Through an opening at the upper front edge of a screw feeder's sheet hood, operators watch the mechanism and clear jams, and this piece closes it as a flap, flush with the hood. From the hood's front face and top, the opening is 167 mm wide, runs back 85.5 mm and down 50 mm, and the hood's edge between the two faces is rounded to 16 mm outside. Two hinges turn about an axis 88 mm back and 5 mm above the top, open by 105° and take M3 screws 72 mm back, at 45 and 61 mm either side of the middle; shut, the flap rests on the opening's lower edge, 1.5 mm thick. It is lifted by hand many times a shift in a clean workshop, with 600 to be supplied each year.

It has to be seen through, stiff enough to lift by one edge and round at the front. Smoked acrylic of 3 mm does this. It is laser-cut flat, which leaves clean edges, and then bent hot over a form. A mould for 600 a year would not pay.

The outer bend radius is 16 mm, equal to the hood's, so the surfaces run on without a step. The inner radius is then 13 mm, gentle for acrylic.

The pane is 166 mm wide and 85 mm deep, which leaves 0.5 mm at each side and at the rear. Its front leg is 50 mm high and stands on the opening's lower edge. That edge is the stop, so no frame blocks the view or the hand.

A plain pane would give a finger no hold: it lies flush with the hood, and the gaps round it are only 0.5 mm, where a fingertip needs some 15 mm. So its foot has a notch in the middle, 40 mm wide and 20 mm high with its upper corners rounded to 5 mm, cut by the laser with the rest; the foot still stands on 63 mm at each side.

Four 3.4 mm holes take the hinges' screws, 13 mm from the rear edge, far enough in that the acrylic does not crack out.

The model, in FreeCAD:

```python
"""Window, drawn shut: x = 0 is its middle, y = 0 the hood's front face, with y running back, and z = 323 the hood's top."""

import math

import FreeCAD as App
import Part
from FreeCAD import Vector

UP = Vector(0, 0, 1)
PANE = 3
CLEARANCE = {3: 3.4, 4: 4.5, 5: 5.5, 6: 6.6, 8: 9}


def pair(half, middle=0):
    return (middle - half, middle + half)


CASE_Z = (25, 323)
CASE_R = 16
WINDOW_HALF = 83
WINDOW_Z = 273
WINDOW_Y = 85
NOTCH_HALF = 20  # the foot's notch, by which a finger lifts the flap
NOTCH_H = 20
NOTCH_R = 5
LID_Y = (195, 311)
HINGE_X = 53
HINGE_Z = CASE_Z[1] + 5
HINGE_GAP = 3
FLAPS = {"Lid": Vector(0, LID_Y[1] + HINGE_GAP, HINGE_Z), "Window": Vector(0, WINDOW_Y + HINGE_GAP, HINGE_Z)}  # the hood's two flaps, each with a point on its hinges' axis
HINGE_HOLES = [x + dx for x in pair(HINGE_X) for dx in pair(8)]
FLAP_FIX = [Vector(x, -16, CASE_Z[1] - PANE - HINGE_Z) for x in HINGE_HOLES]


def at(y, z):
    """A point of the profile, on the pane's low x side."""
    return Vector(-WINDOW_HALF, y, z)


def bend(radius):
    """Start, middle and end of a quarter turn from the top of the pane to its front."""
    y, z = CASE_R, CASE_Z[1] - CASE_R
    diagonal = radius * math.sqrt(0.5)
    return at(y, z + radius), at(y - diagonal, z + diagonal), at(y - radius, z)


outer = bend(CASE_R)
inner = bend(CASE_R - PANE)
top_outer = at(WINDOW_Y, CASE_Z[1])
top_inner = at(WINDOW_Y, CASE_Z[1] - PANE)
foot_outer = at(0, WINDOW_Z)
foot_inner = at(PANE, WINDOW_Z)

profile = Part.Wire([
    Part.LineSegment(top_outer, outer[0]).toShape(),
    Part.Arc(*outer).toShape(),
    Part.LineSegment(outer[2], foot_outer).toShape(),
    Part.LineSegment(foot_outer, foot_inner).toShape(),
    Part.LineSegment(foot_inner, inner[2]).toShape(),
    Part.Arc(*inner[::-1]).toShape(),
    Part.LineSegment(inner[0], top_inner).toShape(),
    Part.LineSegment(top_inner, top_outer).toShape(),
])
pane = Part.Face(profile).extrude(Vector(2 * WINDOW_HALF, 0, 0))

# The notch's cutter reaches as far below the foot as above it, so only its upper corners show
notch = Part.makeBox(2 * NOTCH_HALF, PANE + 2, 2 * NOTCH_H, Vector(-NOTCH_HALF, -1, WINDOW_Z - NOTCH_H))
notch = notch.makeFillet(NOTCH_R, [edge for edge in notch.Edges if edge.BoundBox.YLength > PANE])
pane = pane.cut(notch)

for point in FLAP_FIX:
    pane = pane.cut(Part.makeCylinder(CLEARANCE[3] / 2, PANE + 2, point + FLAPS["Window"], UP))

result = pane
Part.show(result)
```
